Three keys go with every padlock: 600,000 a year. Datum: plug axis and face; x toward the pins, y inward.

- The plug's face is 10.8 mm across, flush with the body. The plug is 24.4 mm long.
- The keyway is 2.12 mm wide, from the bore wall at x = −4.5 to 1.48. Ridges with 45° flanks: on one face 0.5 mm high above x = −1.1 and below −4.0; on the other 0.4 mm high from −3.2 to −2.1. A lead-in widens its mouth by 0.6 mm.
- Five round-tipped pins at y = 3.9, 7.3, 10.7, 14.1 and 17.5 are 4.5, 4, 4.5, 5 and 5 mm long. Their tips rest at x = −1.34. The key must bring their outer ends to x = 4.42.
- Hand twist 1 N m.
- It hangs on a ring of two 1.2 mm turns and lives in pockets.

Hard nickel silver resists wear and pocket damp. At this number the key is blanked and coined from 2 mm strip; the front grooves and the code are milled.

The blade is 5.8 mm wide and runs from x = −4.38 to 1.42, so its back rides on the bore. Cuts leave 3.8 mm of height under the longest pins, and 4.3 and 4.8 mm under the shorter ones. Their 38° flanks and 2.5 mm roots let the pins climb out.

The 21 mm blade ends in a 40° ramp that starts below the resting pins. The shoulder stops on the plug's face on the pin side; at the back, where it would meet the body, it is set back 1.2 mm.

The oval bow has a coined panel and a 5.2 mm ring hole.

Under 1 N m, a blade 1.5 mm thick throughout sees 1,000 ÷ (0.28 × 5.8 × 1.5²) = 270 MPa in shear, a small margin to be tested.

CAD program (FreeCAD, mm):

```python
"""Key: x across the blade from its middle, which lies at x = -1.48 from the plug's axis; y inward from the stop shoulder, z through the blade."""

import FreeCAD as App
import Part
from FreeCAD import Vector
from math import cos, radians, sqrt, tan

FIRST_PIN, PIN_PITCH = 3.9, 3.4  # as the key's cuts
PIN_Z = [FIRST_PIN + i * PIN_PITCH for i in range(5)]
KEY_T = 2
BLADE_W, BLADE_L, TIP_W, TIP_R, TIP_RAMP = 5.8, 21, 1.2, 1.2, 40
SHOULDER_W, SHOULDER_L, BACK_SHOULDER, CORNER_R = 9.4, 1, -1.2, 0.5
THROAT_W, THROAT_Y = 7.8, -4
BOW_H, BOW_Y, BOW_R, BOW_SIDE_R = 16.6, -13, 11, 7.4
HOLE_D, HOLE_Y, BOSS_D = 5.2, -16, 6.9
RIM, RECESS, PANEL_W, PANEL_Y, PANEL_R = 0.8, 0.3, 5.6, -6.7, 0.5  # the coined panel of the bow
TIP_BEVEL, TIP_BEVEL_L = 0.3, 0.6  # on both faces
CODE = [1, 2, 1, 0, 0]  # steps above the deepest cut, from the shoulder to the tip
DEEPEST_CUT, CODE_STEP, CUT_R, CUT_FLANK = 3.8, 0.5, 2.5, 38
GROOVE_WALL, RUN_OUT = 45, (-2.5, -4.5)  # slope of the walls; from y to y the floors rise to the face
FRONT_GROOVE = (0.4, 3, 0.5)  # floor from x to x; depth
BACK_REBATE = (-SHOULDER_W / 2, -2.5, 0.5)
REAR_GROOVE = (-1.7, -0.6, 0.4)


def wall_run(depth):
    return depth * tan(radians(GROOVE_WALL))


def polygon_face(points):
    return Part.Face(Part.makePolygon(points + points[:1]))


def plate(points):
    """A polygon through the whole thickness of the key."""
    return polygon_face([Vector(x, y, -KEY_T / 2) for x, y in points]).extrude(Vector(0, 0, KEY_T))


def short_arc(centre, start, end):
    a, b = start - centre, end - centre
    return Part.Arc(start, centre + (a + b).normalize() * a.Length, end).toShape()


def bow_outline(inset=0):
    """An oval of four arcs."""
    drop = BOW_R - BOW_H / 2  # from the middle of the bow to the centre of a long arc
    side_x = sqrt((BOW_R - BOW_SIDE_R) ** 2 - drop**2)  # centre of a side arc
    ratio = (BOW_R - inset) / (BOW_R - BOW_SIDE_R)
    x, y = ratio * side_x, (ratio - 1) * drop  # where the arcs meet
    top, side = BOW_H / 2 - inset, side_x + BOW_SIDE_R - inset
    return [
        Part.Arc(Vector(x, BOW_Y + y, 0), Vector(0, BOW_Y + top, 0), Vector(-x, BOW_Y + y, 0)).toShape(),
        Part.Arc(Vector(-x, BOW_Y + y, 0), Vector(-side, BOW_Y, 0), Vector(-x, BOW_Y - y, 0)).toShape(),
        Part.Arc(Vector(-x, BOW_Y - y, 0), Vector(0, BOW_Y - top, 0), Vector(x, BOW_Y - y, 0)).toShape(),
        Part.Arc(Vector(x, BOW_Y - y, 0), Vector(side, BOW_Y, 0), Vector(x, BOW_Y + y, 0)).toShape(),
    ]


def key_blank():
    half, shoulder, neck = BLADE_W / 2, SHOULDER_W / 2, THROAT_W / 2
    bow = Part.Face(Part.Wire(bow_outline()))
    bow.translate(Vector(0, 0, -KEY_T / 2))
    blank = plate([
        (neck, BOW_Y), (neck, THROAT_Y), (shoulder, -SHOULDER_L), (shoulder, 0), (half, 0),
        (half, BLADE_L - half / tan(radians(TIP_RAMP))), (0, BLADE_L), (-TIP_W, BLADE_L), (-half, BLADE_L - half + TIP_W),
        (-half, BACK_SHOULDER), (-shoulder, BACK_SHOULDER), (-shoulder, BACK_SHOULDER - SHOULDER_L),
        (-neck, THROAT_Y), (-neck, BOW_Y),
    ])
    blank = blank.fuse(bow.extrude(Vector(0, 0, KEY_T))).removeSplitter()

    # only the upright edges have their middle at z = 0
    upright = [e for e in blank.Edges if abs(e.CenterOfMass.z) < 1e-4]
    corners = [
        e for e in upright
        if abs(e.CenterOfMass.x) < shoulder + 1 and BOW_Y < e.CenterOfMass.y < FIRST_PIN
    ]
    blank = blank.makeFillet(CORNER_R, corners)
    tip = [e for e in blank.Edges if abs(e.CenterOfMass.z) < 1e-4 and e.CenterOfMass.y > FIRST_PIN]
    return blank.makeFillet(TIP_R, tip)


def key_cuts():
    reach = BLADE_W / tan(radians(CUT_FLANK))
    cuts = []
    for y, step in zip(PIN_Z, CODE):
        root = DEEPEST_CUT + step * CODE_STEP - BLADE_W / 2
        apex = root + CUT_R - CUT_R / cos(radians(CUT_FLANK))
        cut = plate([(apex, y), (apex + BLADE_W, y - reach), (apex + BLADE_W, y + reach)])
        apex_edge = min(cut.Edges, key=lambda e: e.CenterOfMass.x)
        cuts.append(cut.makeFillet(CUT_R, [apex_edge]))
    # the stop shoulder stays whole
    blade = Part.makeBox(4 * BLADE_W, 2 * BLADE_L, KEY_T, Vector(-2 * BLADE_W, CORNER_R + 0.1, -KEY_T / 2))
    return cuts[0].multiFuse(cuts[1:]).removeSplitter().common(blade)


def bow_panel(inset, z):
    """The oval with a notch in its top, whose flanks lean 45 degrees and meet the oval in rounded corners."""
    half, y, r = (PANEL_W + inset) / 2, PANEL_Y - inset, PANEL_R - inset
    top, *others = bow_outline(RIM + inset)
    centre, radius = top.Curve.Center, top.Curve.Radius

    # centre of the right corner's round, r inside both the flank and the long arc
    q = half - y + r * sqrt(2) + centre.y
    x = (q + sqrt(2 * (radius - r) ** 2 - q**2)) / 2
    corner = Vector(x, x - q + centre.y, 0)
    on_arc = corner + (corner - centre).normalize() * r
    on_flank = corner + Vector(-1, 1, 0) * (r / sqrt(2))
    foot = Vector(half, y, 0)

    def flip(p):
        return Vector(-p.x, p.y, p.z)

    panel = Part.Wire([
        short_arc(centre, top.valueAt(top.FirstParameter), on_arc),
        short_arc(corner, on_arc, on_flank),
        Part.makeLine(on_flank, foot),
        Part.makeLine(foot, flip(foot)),
        Part.makeLine(flip(foot), flip(on_flank)),
        short_arc(flip(corner), flip(on_flank), flip(on_arc)),
        short_arc(centre, flip(on_arc), top.valueAt(top.LastParameter)),
    ] + others)
    panel.translate(Vector(0, 0, z))
    return panel


def key_groove(x0, x1, depth, side, slope):
    """A groove from its run-out to past the tip; slope says whether its second wall leans too."""
    t = KEY_T / 2
    points = [(x0 - wall_run(depth), side * t), (x0, side * (t - depth)), (x1, side * (t - depth)),
              (x1 + slope * wall_run(depth), side * t)]
    section = polygon_face([Vector(x, RUN_OUT[0], z) for x, z in points])
    groove = section.extrude(Vector(0, BLADE_L - RUN_OUT[1], 0))
    run_out = section.extrude(Vector(0, RUN_OUT[1] - RUN_OUT[0], side * depth))
    return groove.fuse(run_out)


def key_coining():
    """What the coining dies sink into the blank: panel and tip bevel on both faces, and the rear groove."""
    t = KEY_T / 2
    panels = [bow_panel(wall_run(depth), t - depth) for depth in (0, RECESS)]
    # raised rim round the hole
    boss = Part.makeCone(BOSS_D / 2 + wall_run(RECESS), BOSS_D / 2, RECESS, Vector(0, HOLE_Y, t - RECESS))
    bevel = polygon_face([
        Vector(-BLADE_W / 2, BLADE_L - TIP_BEVEL_L, t),
        Vector(-BLADE_W / 2, BLADE_L + TIP_BEVEL_L, t - 2 * TIP_BEVEL),
        Vector(-BLADE_W / 2, BLADE_L + TIP_BEVEL_L, t),
    ]).extrude(Vector(BLADE_W, 0, 0))
    coining = Part.makeLoft(panels, True, True).cut(boss).fuse(bevel)
    mirrored = coining.mirror(Vector(0, 0, 0), Vector(0, 0, 1))
    return coining.fuse(mirrored).fuse(key_groove(*REAR_GROOVE, side=-1, slope=1))


t = KEY_T / 2
hole = Part.makeCylinder(HOLE_D / 2, KEY_T, Vector(0, HOLE_Y, -t))

x0, x1, depth = BACK_REBATE
run = wall_run(depth)
y0 = BACK_SHOULDER + run
y1 = y0 + 2 * BLADE_L
sections = []
for grow, z in ((0, t - depth), (run, t)):
    sections.append(Part.makePolygon([
        Vector(x0 - grow, y0 - grow, z),
        Vector(x1 + grow, y0 - grow, z),
        Vector(x1 + grow, y1 + grow, z),
        Vector(x0 - grow, y1 + grow, z),
        Vector(x0 - grow, y0 - grow, z),
    ]))
rebate = Part.makeLoft(sections, True, True)

result = (
    key_blank()
    .cut(key_cuts())
    .cut(hole)
    .cut(key_coining())
    .cut(key_groove(*FRONT_GROOVE, side=1, slope=0))
    .cut(rebate)
    .removeSplitter()
)
Part.show(result)
```
